A robot base carries its battery low, hung beneath a level deck. The battery is 200 mm long, 112 mm wide and 105 mm high and weighs 3.7 kg; a lead leaves each end, 60 mm and 80 mm above its base. A 4 mm foam pad under the deck should be squeezed by 1 mm when the battery is in place. From the middle of the deck, four M5 screws enter from below at ±60 mm lengthwise and ±71.5 mm across, and the deck's own screw heads stand at ±92 mm lengthwise. Nothing may hang more than 112 mm below the deck. Bumps are taken as three times the weight, 110 N, and five are made a year.

A folded channel holds the battery with no welding, and at five a year it needs no tool. I cut it from 1.52 mm mild steel and make six bends.

The floor's upper face lies 108 mm below the deck: 105 mm of battery and 3 mm of squeezed foam. With the sheet's thickness it hangs 109.5 mm, inside the 112 mm limit. The foam holds the battery down, so there is no strap.

The channel is 114 mm wide inside, 1 mm clear on each side. Its walls and flanges are 150 mm long, which keeps them away from the deck's screw heads.

The floor runs on past the walls to a lip at each end, 204 mm apart inside. The lips are about 25 mm high, enough to stop the battery sliding and well below both leads. Four 6 mm holes in the flanges give the M5 screws some room. The tray itself weighs about 0.8 kg, which adds 23 N to the battery's 110 N in a bump, so each screw's share is about 33 N. The flange also levers on its outer edge, 12.5 mm outside the screw, with the wall 13.7 mm inside it. That can raise the pull to about 70 N, besides the screw's share of the foam's push; an M5 screw bears thousands.

The part in CadQuery (millimetres):

```python
"""Battery tray. X runs lengthwise, Y across and Z up from the ground below the deck's middle; the deck's underside is at DECK_Z, 186.48."""

import cadquery as cq

THIN = 1.52
CLEAR = {3: 3.4, 4: 4.5, 5: 5.5, 6: 6.6}
PROFILE_W = 25
PROFILE_H = 40
RAIL_Y = 71.5
RAIL_TOP = 228
BATTERY_L, BATTERY_W, BATTERY_H, PAD_T, PAD_SQUEEZE = 200, 112, 105, 4, 1
TRAY_SCREW_X = 60
TRAY_FLANGE_L = 150
TRAY_LIP = 25
DECK_Z = RAIL_TOP - PROFILE_H - THIN
BATTERY_Z = DECK_Z - PAD_T + PAD_SQUEEZE - BATTERY_H


def make_battery_tray():
    # inner faces of the side walls and end lips, and the underside of the floor
    wall, end, floor = BATTERY_W / 2 + 1, BATTERY_L / 2 + 2, BATTERY_Z - THIN
    edge, lip_top = RAIL_Y + PROFILE_W / 2, BATTERY_Z - THIN / 2 + TRAY_LIP

    # folded sheet with an inside radius of one thickness
    channel = (
        cq.Workplane("YZ")
        .moveTo(0, floor)
        .lineTo(wall - THIN, floor)
        .tangentArcPoint((2 * THIN, 2 * THIN))
        .lineTo(wall + THIN, DECK_Z - 2 * THIN)
        .tangentArcPoint((THIN, THIN))
        .lineTo(edge, DECK_Z - THIN)
        .lineTo(edge, DECK_Z)
        .lineTo(wall + 2 * THIN, DECK_Z)
        .tangentArcPoint((-2 * THIN, -2 * THIN))
        .lineTo(wall, BATTERY_Z + THIN)
        .tangentArcPoint((-THIN, -THIN))
        .lineTo(0, BATTERY_Z)
        .mirrorY()
        .extrude(TRAY_FLANGE_L / 2, both=True)
    )
    lips = (
        cq.Workplane("XZ")
        .moveTo(0, floor)
        .lineTo(end - THIN, floor)
        .tangentArcPoint((2 * THIN, 2 * THIN))
        .lineTo(end + THIN, lip_top)
        .lineTo(end, lip_top)
        .lineTo(end, BATTERY_Z + THIN)
        .tangentArcPoint((-THIN, -THIN))
        .lineTo(0, BATTERY_Z)
        .mirrorY()
        .extrude(BATTERY_W / 2 - 12, both=True)
    )
    screw_holes = (
        cq.Workplane("XY", origin=(0, 0, DECK_Z))
        .rarray(2 * TRAY_SCREW_X, 2 * RAIL_Y, 2, 2)
        .circle(CLEAR[5] / 2 + 0.25)
        .extrude(-THIN)
    )
    return channel.union(lips).cut(screw_holes)


result = make_battery_tray()
```
